In a linkage of 2 mm flat bars stacked in layers, some joints connect bars with an empty layer between them, leaving 3.3 mm from face to face. This piece bridges that gap. It is clamped to one bar by an M3 screw tightened to 0.6 N m, and the other bar, with a 5.00 mm hole, swings on it under the screw's 6.9 mm flanged head. That bar may be up to 8% over its thickness and must still swing. The joint carries up to about 50 N across the pin at 40 swings a minute, lightly greased and indoors. Each product has five such joints, which makes 1,000 pieces a year.

Two jobs meet here, spacing and bearing, and one turned piece does both. A 7 mm shoulder 3.15 mm long fills the gap but for 0.15 mm. The journal beyond it is 2.3 mm long, which leaves another 0.15 mm under the screw's head. A bar of 2.16 mm still swings.

The journal is 4.95 mm for the 5 mm hole, and 50 N over 4.95 x 2 mm is only 5 MPa. The harder case is the screw: 0.6 N m gives about 1,000 N, and the journal's end, inside its lead-in and the mouth of its bore, has 7.8 mm² to bear it, so about 130 MPa. Free-cutting brass C360 takes that and runs well against aluminium.

Shoulder, journal and the 3.2 mm bore are cut in one chucking, so they stay concentric.

CAD program (build123d, mm):

```python
"""Long bush."""

from build123d import *

BAR_T = 2
M3_CLEAR = 3.2
EDGE = 0.3  # length of a step's lead-in; also the chamfer of a faced flange, which this bush doesn't have
TAPER = 0.08  # a step ends in a lead-in of 15 degrees
BUSH_MOUTH = 0.2  # clears the fillet under a screw's head
PIVOT_D = 5  # tightened to 0.6 N m, the bush's end bears 130 MPa, under half of its yield
PIVOT_PLAY = 0.05
JOURNAL_D = PIVOT_D - PIVOT_PLAY
END_PLAY = 0.15  # a side, so that a bar 8% over its thickness still swings
BUSH_FLANGE_D, BUSH_FLANGE_T = 7, 0.5
JOURNAL_L = BAR_T + 2 * END_PLAY
LAYER = BAR_T + BUSH_FLANGE_T + END_PLAY
LONG_BUSH = [(BUSH_FLANGE_D, BUSH_FLANGE_T + LAYER), (JOURNAL_D, JOURNAL_L)]


def shape(points, mode=Mode.ADD):
    points = [Vector(p) for p in points]
    clockwise = sum(a.cross(b).Z for a, b in zip(points, points[1:] + points[:1])) < 0
    Polygon(*(points[::-1] if clockwise else points), align=None, mode=mode)


def turned(profile):
    """Revolves a profile of (radius, z) about z."""
    with BuildSketch(Plane.XZ) as half:
        shape(profile)
    revolve(half.sketch, Axis.Z)


def stepped(steps):
    """The outside of a bush, as (diameter, z) from the top of its flange on."""
    points, z = [steps[0]], steps[0][1]
    for diameter, length in steps[1:]:
        points += [(diameter, z), (diameter, z + length - EDGE), (diameter - 2 * TAPER, z + length)]
        z += length
    return points


steps = LONG_BUSH
bore = M3_CLEAR
faced = False

outside, flange_r, bore_r = [(d / 2, z) for d, z in stepped(steps)], steps[0][0] / 2, bore / 2
length = outside[-1][1]
back = [(bore_r, EDGE), (bore_r + EDGE, 0), (flange_r - EDGE, 0), (flange_r, EDGE)] if faced else [(bore_r, 0), (flange_r, 0)]
with BuildPart() as piece:
    turned([*back, *outside, (bore_r + BUSH_MOUTH, length), (bore_r, length - BUSH_MOUTH)])

result = piece.part
```
